Design the fixed core of a small outrunner motor that drives a propeller at 30,000 rpm. Heights are from the flat arm it stands on.

- Wound stator: bore 11 mm, lower face at 5.1 mm, 6 mm high. Its coils hang down to 3.8 mm.
- Two bearings, 4 × 9 × 4 mm: one from 1.5 to 5.5 mm, the other from 7.2 to 11.2 mm. One goes in from each end.
- The rotor runs round the stator with a 0.18 mm air gap.
- M3 screws come up through the arm and reach 3 mm above it. Each arm offers two opposite holes on a 16 mm circle, at 45° to its length; left arms have them on the other diagonal from right arms.
- Three motor wires must get out under the coils, toward the arm's root.
- Loads: 10.3 N of thrust pulling the rotor upward, 0.12 N m of torque.
- Motor heat has to reach the open air.

Quantity: 4,000 a year.

With an air gap of 0.18 mm, the stator and both bearings should sit on one piece. I turn it from aluminium 6061-T6, which also leads heat out of the stator, then mill the feet and anodise it.

The tube is 10.96 mm outside, leaving 0.02 mm a side for adhesive in the 11 mm stator. A 12.2 mm shoulder at 5.1 mm sets the stator's height. Inside, two 8.99 mm seats give the bearings a light press fit, and the tube wall is just under 1 mm. An 8 mm land between the seats stops both bearings. Thrust pulls the lower one up against it, so the load runs into metal and not into the fit.

Four feet carry M3 threads on the 16 mm circle, so one base suits left and right arms. They are 3 mm high: the full reach of the screws, and still 0.8 mm below the coils. The wires leave between two feet. Fillets of 1.8 mm join the feet to the hub.

CAD program (CadQuery, mm):

```python
"""Motor base. Four feet and the tube that carries stator and bearings."""

import cadquery as cq

M3 = 3
FOOT_R, FOOT_ANGLE = 16 / 2, 45  # 16 x 16 motor pattern: four M3 on a 16 mm circle, so one motor suits every corner
FOOT_W, FOOT_H, FOOT_FILLET = 5.4, 3, 1.8
BASE_HUB_D, SHOULDER_D, TUBE_D, BASE_H = 13, 12.2, 11, 11.2
BEARING_D = 9
BEARING_W = 4
LOWER_BEARING_Z, UPPER_BEARING_Z, LAND_D = 1.5, BASE_H - BEARING_W, 8
LEAD_IN, GLUE_GAP = 0.3, 0.02
BEARING_SEAT_D = BEARING_D - 0.01  # N7
STATOR_Z = 5.1


def round_piece(corners):
    """A round piece from the corners (r, z) of its half section."""
    return cq.Workplane("XZ").polyline(corners).close().revolve(360, (0, 0), (0, 1))


def is_foot_root(edge):
    center = edge.Center()
    return (center.x**2 + center.y**2) ** 0.5 < BASE_HUB_D / 2 + 0.01 and abs(center.x * center.y) > 1


tube_r, seat_r, land_r = TUBE_D / 2 - GLUE_GAP, BEARING_SEAT_D / 2, LAND_D / 2
lower_top = LOWER_BEARING_Z + BEARING_W

feet = cq.Workplane("XY").circle(BASE_HUB_D / 2).extrude(FOOT_H)
for angle in (FOOT_ANGLE, -FOOT_ANGLE):
    feet = feet.union(cq.Workplane("XY").slot2D(2 * FOOT_R + FOOT_W, FOOT_W, angle).extrude(FOOT_H))
feet = feet.edges("|Z").filter(is_foot_root).fillet(FOOT_FILLET)

tube = round_piece([(0, 0), (SHOULDER_D / 2, 0), (SHOULDER_D / 2, STATOR_Z), (tube_r, STATOR_Z), (tube_r, BASE_H - LEAD_IN),
                    (tube_r - LEAD_IN, BASE_H), (0, BASE_H)])
bore = round_piece([(0, 0), (seat_r + LEAD_IN, 0), (seat_r, LEAD_IN), (seat_r, lower_top), (land_r, lower_top), (land_r, UPPER_BEARING_Z),
                    (seat_r, UPPER_BEARING_Z), (seat_r, BASE_H - LEAD_IN), (seat_r + LEAD_IN, BASE_H), (0, BASE_H)])
screw_holes = cq.Workplane("XY").polarArray(FOOT_R, FOOT_ANGLE, 360, 4).circle(M3 / 2).extrude(FOOT_H)

result = feet.union(tube).cut(bore).cut(screw_holes)
```
